This is the right-hand end wall of a wheeled control cabinet, 1,000 mm deep, that carries a robot's work table. Positions are given as depth from the cabinet's front face and height above the floor.

- Covers heights 100 to 870 mm, and is welded to a tube frame behind it and to the front and back walls.
- Those walls are 1.52 mm sheet and run past its ends. Their tops are folded in by 16 mm.
- A mains isolator sits at depth 120, height 680. Its 44 mm body passes through the wall, and two M4 screws hold it from inside, at (94, 654) and (146, 706).
- Along the top, a foam strip 2 mm thick is stuck to an upright lip 17.5 mm inside the wall's outer face. The wall must squeeze it by about 0.5 mm.
- Students touch the edges. Indoor use, 100 a year.

A wall carried by a frame needs little strength of its own, so it is 1.52 mm DC01 sheet, cut by laser and folded once. It welds readily to frame and neighbours and is powder coated with them.

The flat is 997 mm wide and fits between the front and back walls. Its top turns in by 16 mm. That stiffens the edge, and the edge of the fold presses the foam from 2 mm to 1.5 mm. The fold is only 967 mm long, because the neighbours' own 16 mm folds fill the corners. This leaves 0.5 mm at each end. Beyond the fold the flat stops at 866 mm, 2.5 mm below the neighbours' folds. That leaves a slot 15 mm long at each top corner. Run higher, the flat would reach the bend, which begins at 867 mm, and tear as the top is folded. The slot and the 0.5 mm gap both lead past the foam into the cabinet, so both are filled with polyurethane sealant after coating. It is wiped flush with the edge of the fold, where the foam presses, and cures before the foam goes in.

The isolator gets a 45 mm hole, 0.5 mm clear all round, and two 4.5 mm screw holes on its diagonal. The outline is bevelled 0.3 mm on both sides, since a sheet this size won't go in a tumbler and hands will meet it.

The model, in CadQuery:

```python
"""Right end. x runs toward the back from the middle of the cabinet's depth (depth less 500), y inward from the wall's outer face, and z is the height above the floor."""

import cadquery as cq

CLEAR = {3: 3.4, 4: 4.5, 5: 5.5, 6: 6.6, 8: 9, 10: 11}
DEPTH = 1000
FLOOR = 100
TABLE = 870
SKIN = 1.52
RIM = 20
EDGE_BREAK = 0.3  # on the sheet's outline, which hands meet; it is too large to tumble
RIM_GAP = 4
ISOLATOR = (120, 680)
ISOLATOR_SCREWS = [(-26, -26), (26, 26)]


def break_edges(sheet, size, t=SKIN):
    """Chamfers the outline of a sheet of thickness t, on both sides. Round holes keep their square edges."""
    return (
        sheet.faces()
        .filter(lambda f: f.geomType() == "PLANE" and f.Area() < 2 * DEPTH)  # the narrow faces around the sheet
        .edges()
        .filter(lambda e: abs(e.Length() - t) > 0.01)
        .chamfer(size)
    )


def wall(half):
    """A wall of the cabinet, its outside at y = 0 and its top folded in to the table."""
    return (
        cq.Workplane("YZ")
        .moveTo(RIM - RIM_GAP, TABLE)
        .lineTo(2 * SKIN, TABLE)
        .tangentArcPoint((0, TABLE - 2 * SKIN), relative=False)
        .lineTo(0, FLOOR)
        .lineTo(SKIN, FLOOR)
        .lineTo(SKIN, TABLE - 2 * SKIN)
        .tangentArcPoint((2 * SKIN, TABLE - SKIN), relative=False)
        .lineTo(RIM - RIM_GAP, TABLE - SKIN)
        .close()
        .extrude(half, both=True)
    )


panel = wall(DEPTH / 2 - RIM + RIM_GAP - 0.5)

# ends below the bend; sealant fills the slots and gaps left at the top corners
panel = panel.union(
    cq.Workplane("XY", origin=(0, 0, FLOOR)).box(
        DEPTH - 2 * SKIN, SKIN, TABLE - 4 - FLOOR, centered=(True, False, False)
    )
)

isolator = cq.Workplane("XZ", origin=(ISOLATOR[0] - DEPTH / 2, 0, ISOLATOR[1]))
panel = panel.cut(isolator.circle(45 / 2).extrude(-SKIN))
panel = panel.cut(isolator.pushPoints(ISOLATOR_SCREWS).circle(CLEAR[4] / 2).extrude(-SKIN))

result = break_edges(panel, EDGE_BREAK)
```
